We need the front axle for a glazing robot. It doesn't turn. The chassis slides along it by 50 mm each way to nudge a hanging pane sideways, and a wheel runs on each end.

From the axle's middle: each wheel's centre is at 325 mm, and its bearings (two 6207, 35 mm bore, with a spacer between) form a stack 102 mm long that starts at 270. The stack must be clamped endways by one M16 bolt and a washer. Two bronze bushes in the chassis, each 40 mm long, have their middles 160 mm from the chassis centre. An arm 25 mm thick sits 68 mm left of the axle's middle. It pushes the axle along and stops it turning, held by one M10 screw from below. Bushes and arm will be bored to suit you.

Together the wheels carry 16 kN. Grit and rain reach the sliding surface. One per machine, 120 a year.

Bending decides the diameter. With the chassis 50 mm off centre, the farther wheel carries 6.8 kN at 215 mm from its bush: 1.46 kNm. The screw hole for the arm is weaker than the bush: there about 1.4 kNm meets a 45 mm shaft with a 10 mm cross hole, 5.6 cm³, which gives 250 N/mm². At 40 mm it would be nearly 390. I choose 45 mm and 42CrMo4, which leaves room for the notch at the hole.

The shaft is 743 mm long, with both ends turned down to 35 mm for the bearings. Each end is 101.5 mm long, half a millimetre shorter than the bearing stack, so the washer clamps the rings and not the shaft. The M16 threads are 30 mm deep.

Between the shoulders the shaft is ground 0.1 mm under size and hard chromed, against grit and rust. The cross hole is drilled through at 8.5 mm and tapped M10 from below, 22 mm deep.

CAD program (CadQuery, mm):

```python
"""Axle, on Z with its middle at 0: -Z is the machine's left, and +X is down."""

import cadquery as cq

PLAY = 0.05  # off the radius of the sliding part
SLIP = 0.02
PITCH = {3: 0.5, 4: 0.7, 5: 0.8, 6: 1, 8: 1.25, 10: 1.5, 12: 1.75, 16: 2}
AXLE_D = 45
STUB_D = 35
AXLE_THREAD = 30
HUB_IN = 270
HUB_L = 102
ARM_Y = -68
ARM_THREAD = 22


def turned(profile):
    """A round piece on Z from its profile (diameter, z)."""
    return (
        cq.Workplane("XZ")
        .polyline([(d / 2, z) for d, z in profile])
        .close()
        .revolve(360, (0, 0), (0, 1))
    )


def tapped(d, mouth, depth, way):
    """Profile of a blind thread on the axis, from its mouth to the drill's point."""
    core, drilled = d - PITCH[d], depth + 3 * PITCH[d]
    return [
        (d, mouth),
        (d, mouth + way * depth),
        (core, mouth + way * depth),
        (core, mouth + way * drilled),
        (0, mouth + way * (drilled + 0.3 * core)),
    ]


AXLE_END = HUB_IN + HUB_L - 0.5


def make_axle():
    half = [
        *tapped(16, AXLE_END, AXLE_THREAD, -1)[::-1],
        (STUB_D - SLIP - 2, AXLE_END),
        (STUB_D - SLIP, AXLE_END - 1),
        (STUB_D - SLIP, HUB_IN),
        (AXLE_D - 2, HUB_IN),
        (AXLE_D - 2 * PLAY, HUB_IN - 3),
    ]
    thread = (
        cq.Workplane("YZ", origin=(AXLE_D / 2 - ARM_THREAD, 0, ARM_Y))
        .circle(10 / 2)
        .extrude(ARM_THREAD)
    )
    drill = (
        cq.Workplane("YZ", origin=(-AXLE_D / 2, 0, ARM_Y))
        .circle(8.5 / 2)
        .extrude(AXLE_D)
    )
    return turned(half + [(d, -z) for d, z in half[::-1]]).cut(thread).cut(drill)


result = make_axle()
```
